An open-frame motor, upright in a hood with slots in its back and left side and a guarded opening over the motor, needs a fan on its upper shaft end to draw air up through its windings. The shaft turns at 2,800 rpm, clockwise seen from above. It is 10 mm in diameter with a 1 mm flat, above a 12 mm shoulder; a groove for a size 8 E-clip starts 7.6 mm above the shoulder. The fan runs in a round well in the motor's end, 88 mm across, whose floor lies 2 mm below the shoulder and whose edge lies 16 mm above it. Production is 5,000 a year.

Shoulder and clip fix the height at 7.5 mm, which leaves 0.1 mm under the clip. The diameter is 84 mm, for 2 mm of clearance at the blade tips.

Moulded PP is light and forms the blades in one shot. There are six, each 17 mm wide seen from above, pitched at 18°. Their lower edge leads in the clockwise turn, so they push air upward. At the 44 mm hub the blades stand 23 mm apart round the circle, so they don't overlap and the tool can open in a straight pull. Under each blade the lower half forms the hub's outside. The rest of the hub widens downward at 1°, which would undercut there by up to 0.1 mm, so under the blades it narrows downward at 1° instead. This makes the hub's wall up to 0.3 mm thicker there.

The hub is a cup with 2 mm walls round a 15 mm boss, which avoids a thick lump. The boss has a D-shaped bore that tapers from 9.98 to 9.84 mm. It presses onto the shaft without play, the flat takes the torque, and the clip guards against the press letting go. The cooling air flow is still to be measured.

The part in build123d (millimetres):

```python
"""Fan."""

import math
from build123d import *

DRAFT = 1
SEAT_DRAFT = 0.55
MOTOR_SHAFT = 10
FLAT = 1
FAN_D, FAN_H, FAN_HUB, FAN_BLADES, FAN_CHORD, FAN_WALL = 84, 7.5, 44, 6, 17, 2  # draws air up through the motor
OUTWARD = (Align.MIN, Align.CENTER)


def tan(degrees):
    return math.tan(math.radians(degrees))


def turned(points):
    """A round body from its outline (radius, z), closed along the axis."""
    with BuildPart() as body:
        with BuildSketch(Plane.XZ):
            with BuildLine():
                Polyline((0, points[0][1]), *points, (0, points[-1][1]), close=True)
            make_face()
        revolve(axis=Axis.Z)
    return body.part


def peg(d, z0, z1, lean=DRAFT):
    """A boss or cored hole that narrows from z0 to z1."""
    return turned([(d / 2, z0), (d / 2 - abs(z1 - z0) * tan(lean), z1)])


def with_flats(d, flat, flats):
    """A circle with flats, the first toward +x."""
    with BuildSketch() as section:
        Circle(d / 2)
        with PolarLocations(d / 2 - flat, flats):
            Rectangle(d, d, align=OUTWARD, mode=Mode.SUBTRACT)
    return section.sketch


def flatted(d, flat, z0, z1, lean=0, flats=1):
    with BuildPart() as rod:
        with BuildSketch(Plane.XY.offset(z0)):
            add(with_flats(d, flat, flats))
        extrude(amount=z1 - z0, taper=lean)
    return rod.part


def fan_blade(under=False):
    """One pitched blade; with under, the room below it too."""
    half = FAN_CHORD / 2
    with BuildPart() as blade:
        with BuildSketch(Plane.YZ.offset(FAN_HUB / 4)):
            Polygon((-half, 0), (half, 0 if under else FAN_H - FAN_WALL), (half, FAN_H), (-half, FAN_WALL), align=None)
        extrude(amount=FAN_D / 2)
        Cylinder(FAN_D / 2, 3 * FAN_H, mode=Mode.INTERSECT)
        Cylinder(FAN_HUB / 2 - 1, 3 * FAN_H, mode=Mode.SUBTRACT)
    return blade.part


with BuildPart() as root:  # the hub's outside under a blade, which narrows downward for the lower tool half
    add(fan_blade(under=True))
    add(peg(FAN_HUB + 0.4, FAN_H, 0), mode=Mode.INTERSECT)

with BuildPart() as fan:
    add(peg(FAN_HUB, 0, FAN_H))
    with PolarLocations(0, FAN_BLADES):
        add(fan_blade())
        add(root.part)
    add(peg(FAN_HUB - 2 * FAN_WALL, 0, FAN_H - FAN_WALL), mode=Mode.SUBTRACT)
    add(peg(MOTOR_SHAFT + 5, FAN_H, 0))
    add(flatted(MOTOR_SHAFT - 0.02, FLAT, 0, FAN_H, SEAT_DRAFT), mode=Mode.SUBTRACT)  # pressed on, against the shaft's shoulder

result = fan.part
```
